A toothed belt turns the input of a hollow gear, and this part takes the belt's pull to the gear's hub. The axis is vertical. Datum: the hub's upper end face.

- Hub: Ø48 outside, with four M4 threads, 9 deep, on a 39 mm circle.
- A Ø25 shaft slides and turns through the middle.
- Belt: HTD 5M, 12 wide, its middle 2 mm above the datum. The ratio is 1:1 with a 40-tooth motor pulley that has flanges on both sides.
- Fixed gear case below, up to −8 mm. Another turning pulley above, from +10 mm.
- The belt is slipped on from above.
- Torque 4.5 N m peak, at up to 6000 rpm.
- 400 a year; dry, enclosed.

There are only 18 mm between the gear case and the next pulley, so this one is 16 mm high and clears each by 1 mm. To fit, it sits over the hub: a Ø48 seat, 7 mm deep, centres it, and four M4 screws go in from above with sunk heads.

It has 40 teeth for the 1:1 ratio. The toothed face is 14 mm for a 12 mm belt. One flange, Ø68, lies under the belt and keeps it from sinking. The upper side stays plain so that the belt slips on; the motor pulley's two flanges guide it there.

The load is light, 4.5 / 0.032 = 140 N. Wear at 6000 rpm matters more, so I use hard 7075-T6, turned, with the teeth then cut. The tooth tips are rounded to 0.5 mm for the belt. About 5 mm of metal remains between tooth roots and seat, and the Ø29 bore clears the shaft by 2 mm all round.

CAD program (FreeCAD, mm):

```python
"""Driven pulley, drawn upside down: z = 0 is its upper face, 9 mm above the hub's end face, and +z points down to the gear."""

import math
import FreeCAD as App
import Part
from FreeCAD import Vector

CLEAR = {3: 3.4, 4: 4.5, 5: 5.5, 6: 6.6, 8: 9, 10: 11}
CBORE = {3: 6, 4: 7.5, 5: 9.5, 6: 11, 8: 14}
LEAD_IN = 0.5  # chamfer of seats and spigots


def circle_of(pcd, count, start=0, centre=0):
    angles = [math.radians(start + 360 * k / count) for k in range(count)]
    return [(centre + pcd / 2 * math.cos(a), pcd / 2 * math.sin(a)) for a in angles]


BELT_PITCH = 5
PITCH_LINE = 0.57
TOOTH_FACE = 14
PULLEY_FLANGE = 2
TOOTH = {"depth": 2.2, "root": 1.6, "flank": 6, "tip": 0.5}  # the groove for an HTD 5M belt: radius of its root, lean of each flank, radius of the tips
DRIVEN_BORE, DRIVEN_SEAT, DRIVEN_SEAT_H, DRIVEN_PCD, DRIVEN_CBORE = 29, 48, 7, 39, 4.5
J4 = {"driven": 40}


def rod(d, z0, z1, x=0, y=0):
    return Part.makeCylinder(d / 2, z1 - z0, Vector(x, y, z0))


def holes(places, d, depth):
    return [rod(d, 0, depth, x, y) for x, y in places]


def seats(places, d, depth):
    """Bores with a lead-in."""
    tools = []
    for x, y, z in places:
        tools.append(rod(d, z - depth, z, x, y))
        tools.append(Part.makeCone(d / 2, d / 2 + LEAD_IN, LEAD_IN, Vector(x, y, z - LEAD_IN)))
    return tools


def tip_radius(teeth):
    return round(teeth * BELT_PITCH / math.pi / 2 - PITCH_LINE, 2)


def flange_radius(teeth):
    return round(tip_radius(teeth) + 3)


def groove_flank(teeth):
    """One side of the groove on +x: where its tip leaves the rim, the middle of the tip's arc, both ends of its straight flank, and its root."""
    rim, lean = tip_radius(teeth), math.radians(TOOTH["flank"])
    along = Vector(math.cos(lean), math.sin(lean), 0)
    out = Vector(-math.sin(lean), math.cos(lean), 0)
    centre = Vector(rim - TOOTH["depth"] + TOOTH["root"], 0, 0)
    aside = centre + out * (TOOTH["root"] + TOOTH["tip"])
    tip = aside + along * (math.sqrt((rim - TOOTH["tip"]) ** 2 - aside.dot(out) ** 2) - aside.dot(along))
    land = tip * (rim / tip.Length)
    high = tip - out * TOOTH["tip"]
    bisector = land + high - tip * 2
    middle = tip + bisector * (TOOTH["tip"] / bisector.Length)
    return land, middle, high, centre + out * TOOTH["root"], Vector(rim - TOOTH["depth"], 0, 0)


def toothed_rim(teeth):
    """Teeth for an HTD 5M belt from z = 0, and a flange behind them."""
    land, middle, high, low, root = groove_flank(teeth)
    land2, middle2, high2, low2 = [Vector(p.x, -p.y, 0) for p in (land, middle, high, low)]
    rim, pitch = tip_radius(teeth), 2 * math.pi / teeth
    next_angle = pitch - math.atan2(land.y, land.x)
    next_land = Vector(rim * math.cos(next_angle), rim * math.sin(next_angle), 0)
    crest = Vector(rim * math.cos(pitch / 2), rim * math.sin(pitch / 2), 0)
    tooth = [
        Part.Arc(land2, middle2, high2).toShape(),
        Part.LineSegment(high2, low2).toShape(),
        Part.Arc(low2, root, low).toShape(),
        Part.LineSegment(low, high).toShape(),
        Part.Arc(high, middle, land).toShape(),
        Part.Arc(land, crest, next_land).toShape(),
    ]
    edges = [edge.rotated(Vector(0, 0, 0), Vector(0, 0, 1), 360 * k / teeth) for k in range(teeth) for edge in tooth]
    profile = Part.Face(Part.Wire(edges))
    toothed = profile.extrude(Vector(0, 0, TOOTH_FACE))
    return toothed.fuse(rod(2 * flange_radius(teeth), TOOTH_FACE, FLANGE_END)).removeSplitter()


FLANGE_END = TOOTH_FACE + PULLEY_FLANGE


def driven_screws():
    return circle_of(DRIVEN_PCD, 4, 45)


unit = J4

part = toothed_rim(unit["driven"])
tools = [rod(DRIVEN_BORE, 0, FLANGE_END)]
tools += seats([(0, 0, FLANGE_END)], DRIVEN_SEAT, DRIVEN_SEAT_H)
tools += holes(driven_screws(), CLEAR[4], FLANGE_END)
tools += holes(driven_screws(), CBORE[4], DRIVEN_CBORE)
for tool in tools:
    part = part.cut(tool)

result = part.removeSplitter()
Part.show(result)
```
